A linear servo closes each finger of our robot hand through a short link. Your part turns that push into rotation at the knuckle.

Datum is the knuckle axis: x toward the palm, z up the finger, in mm. The part shares a 3.985 mm axle with the finger, in a slot 5.7 wide. The servo's rod runs along x = -6.5, pushing upward with 105 N over a 12 mm stroke. The link is 2 thick and 12 long between its 2 mm pins, with 4 mm eyes.

The finger's flat heel has 1° of casting draft: when the finger is straight, it rises from z = 4.2 at x = -6 to z = 4.27 at x = -1.5. From -5° to 80°, the knuckle needs at least 0.5 N m. In the shut hand a hooked load of 1.35 N m must be held. A spring in the finger opens it and keeps its heel on your part. A blow from behind closes the finger suddenly, and this must not pull on the servo. 8,000 a year.

The servo may push the finger but never be pulled by it. So the crank is free on the axle, with a 4.03 mm bore, and only bears under the heel with a flat dog. A knocked finger simply lifts off.

The link's pin sits at x = -6.3, z = -5.8, which is 8.6 mm from the axis. That gives an arm of 5.4 mm open, 8.7 mm at 35° and 6.7 mm shut, and uses 11.5 mm of stroke. The weakest point is the open finger, at 105 × 5.4 = 0.57 N m.

The hooked load bears on the dog at an arm of 4.6 mm, so with 1,350 / 4.6 = 293 N. Its contact is 2.6 × 5 mm, so 23 MPa. The link's pin takes 1,350 / 6.7 = 202 N in two cheeks of 1.4 mm, or 36 MPa.

The outline is the same through the whole 5 mm width, so sintered steel presses it directly. Both holes are reamed in one jig, and a 2.2 mm slit for the link is milled.

CAD program (FreeCAD, mm):

```python
"""Finger crank. Loose on the knuckle axle. Its dog pushes the finger shut, so a knock from behind folds the finger away and never reaches the servo."""

import math
import FreeCAD as App
import Part
from FreeCAD import Vector

DRAFT = 1.0
SLOPE = math.tan(math.radians(DRAFT))
FAR = 60
DOWEL_TIGHT = 1.99
LEAD_IN = 0.25
FIN_EYE = 2.4
CRANK = (-6.3, -5.8)
DRIVE_LINK_T = 2
CRANK_W, CRANK_HUB, DOG_X, HEEL_Z = 5, 3.6, (-8.2, -3.2), 4.3  # the crank's dog bears under the base segment's heel
KNUCKLE_PIN = 4
BUSH_BORE = 0.03
CLEVIS_SLIT = DRIVE_LINK_T + 0.2
CLEVIS_DEPTH = 2.4
Y = Vector(0, 1, 0)


def turned(p, angle, shift=(0, 0)):
    c, s = math.cos(math.radians(angle)), math.sin(math.radians(angle))
    return (shift[0] + p[0] * c + p[1] * s, shift[1] - p[0] * s + p[1] * c)


def outline(corners, y=0):
    """A face through corners (x, z, radius)."""
    points, runs = [Vector(c[0], y, c[1]) for c in corners], []
    for k, p in enumerate(points):
        a = (points[k - 1] - p).normalize()
        b = (points[(k + 1) % len(points)] - p).normalize()
        half, r = a.getAngle(b) / 2, corners[k][2]
        middle = (a + b).normalize()
        runs.append([p + a * (r / math.tan(half)), p + middle * (r / math.sin(half) - r), p + b * (r / math.tan(half))])
    edges = []
    for run, after in zip(runs, runs[1:] + runs[:1]):
        edges.append(Part.Arc(*run).toShape())
        if (after[0] - run[-1]).Length > 1e-6:
            edges.append(Part.LineSegment(run[-1], after[0]).toShape())
    return Part.Face(Part.Wire(edges))


def pin_seat(start, along, depth, d=DOWEL_TIGHT):
    """A reamed hole with a lead-in; start lies on the face."""
    sink = round(d + 2 * LEAD_IN, 1)
    lead = (sink - d) / 2
    mouth = Part.makeCone(sink / 2 + 1, d / 2, 1 + lead, start - along, along)
    bore = Part.makeCylinder(d / 2, depth - lead, start + along * lead, along)
    return mouth.fuse(bore)


def cross_seat(p, half, d=DOWEL_TIGHT):
    """Across the limb, with the lead-in on the +Y side, from where pins go in."""
    return pin_seat(Vector(p[0], half, p[1]), Y * -1, 2 * half + 1, d)


def fin_eye(p, *headings, r=FIN_EYE):
    """The corners of an outline that runs round the eye at p, along tangents that face these ways."""
    return [(*turned((0, r / math.cos(math.radians(a - b) / 2)), (a + b) / 2, p), r - 0.05) for a, b in zip(headings, headings[1:])]


CRANK_OUTLINE = [(DOG_X[0], HEEL_Z + SLOPE * DOG_X[0], 2), *fin_eye(CRANK, 273, 209, 145), *fin_eye((0, 0), 145, 78, 11, r=CRANK_HUB), (DOG_X[1], HEEL_Z + SLOPE * DOG_X[1], 2)]
CRANK_SLIT_Z = CRANK[1] + CLEVIS_DEPTH - 0.15
FINGER_CRANK_HOLES = [cross_seat((0, 0), CRANK_W / 2, KNUCKLE_PIN + BUSH_BORE), cross_seat(CRANK, CRANK_W / 2)]

crank = outline(CRANK_OUTLINE, -CRANK_W / 2).extrude(Y * CRANK_W)
crank = crank.cut(Part.makeBox(2 * FAR, CLEVIS_SLIT, FAR + CRANK_SLIT_Z, Vector(-FAR, -CLEVIS_SLIT / 2, -FAR)))
for hole in FINGER_CRANK_HOLES:
    crank = crank.cut(hole)

result = crank
Part.show(result)
```
